Design the target that trips both end-of-travel switches of a robot carriage. One piece must serve both ends.

It hangs from the underside of the carriage deck, on two M5 threads 50 mm apart along the travel and 52 mm from the beam's middle plane. Take the inner thread as x = 0, outward positive, and the deck's underside as z = 0.

The switches are inductive, M8, and look toward the beam from faces 70.2 mm off its middle plane; they want a gap of 1.2 mm. With the carriage at the inner end of its working stroke, the inner switch is at x = -40, z = -48. At the outer end, the outer switch is at x = 70, z = -67. Each must answer 5 mm further on and stay on until the carriage stops, 85 mm past the working end. A third switch of the same kind, for the home position, sees the same piece: with the carriage at the inner end it is at x = -6, z = -48.

The beam's top is at z = -74, and a rail pad's side stands 60 mm from the middle plane. 400 a year.

Travel fixes the length. As the carriage overruns inward, the inner switch moves across the dog from x = -35 to 45. Outward, the other one moves from 65 to -15. A plate from -35 to 65, 100 mm long, covers both, with 20 mm still beyond the switch at each stop. On the way in it reaches the home switch 29 mm before the working end.

It is an angle in 2 mm DC01, laser-cut, bent once and powder-coated. Steel gives an inductive switch its full range. The upright's outer face lies 69 mm from the beam's middle, which sets the 1.2 mm gap and leaves 7 mm to the rail pad.

The upright ends at z = -71. That covers the outer switch's whole 8 mm face and still runs 3 mm above the beam. The flange turns inward under the deck and has two 5.5 mm holes, whose play allows a small correction. Nothing loads the piece but its own inertia.

The part in FreeCAD (millimetres):

```python
"""Traverse dog. Its origin lies under the deck's web, at the dog's inner end."""

import math

import FreeCAD as App
import Part
from FreeCAD import Vector

CLEAR = {3: 3.4, 4: 4.5, 5: 5.5, 6: 6.6, 8: 9, 10: 11, 12: 13.5}  # ISO 273 medium
SENSOR_GAP = 1.2
GUIDE_25_BLOCK_WIDE = 48  # profile rails and blocks, ISO 12090
RAIL_Y = 45
DOG_L = 100
DOG_T = 2
DOG_W = 28
DOG_FOOT = 623
DOG_BOLTS, DOG_BOLT_Y = (35, 85), -52
COVER_SWITCH_Y = -RAIL_Y - GUIDE_25_BLOCK_WIDE / 2 - SENSOR_GAP  # all three switches see the dog, which is in line with the guide blocks' sides
DECK_Z = 706
DECK_WEB = 12


def angle_section(y, end, foot, t):
    """The section of a bent sheet: y is its outer side, its top lies at z = 0, and the inner radius is t."""
    inner, outer = t, 2 * t
    cy, cz = y + outer, -outer  # middle of the bend
    c = math.sqrt(0.5)
    a, b = Vector(0, end, 0), Vector(0, cy, 0)
    d, e = Vector(0, y, cz), Vector(0, y, foot)
    f, g = Vector(0, y + t, foot), Vector(0, y + t, cz)
    h, i = Vector(0, cy, -t), Vector(0, end, -t)
    edges = [
        Part.LineSegment(a, b),
        Part.Arc(b, Vector(0, cy - outer * c, cz + outer * c), d),
        Part.LineSegment(d, e),
        Part.LineSegment(e, f),
        Part.LineSegment(f, g),
        Part.Arc(g, Vector(0, cy - inner * c, cz + inner * c), h),
        Part.LineSegment(h, i),
        Part.LineSegment(i, a),
    ]
    return Part.Face(Part.Wire([edge.toShape() for edge in edges]))


y = COVER_SWITCH_Y + SENSOR_GAP + DOG_T / 2
section = angle_section(y - DOG_T / 2, y + DOG_W, DOG_FOOT - DECK_Z + DECK_WEB, DOG_T)
dog = section.extrude(Vector(DOG_L, 0, 0))
for x in DOG_BOLTS:
    dog = dog.cut(Part.makeCylinder(CLEAR[5] / 2, DOG_T, Vector(x, DOG_BOLT_Y, -DOG_T)))

result = dog
Part.show(result)
```
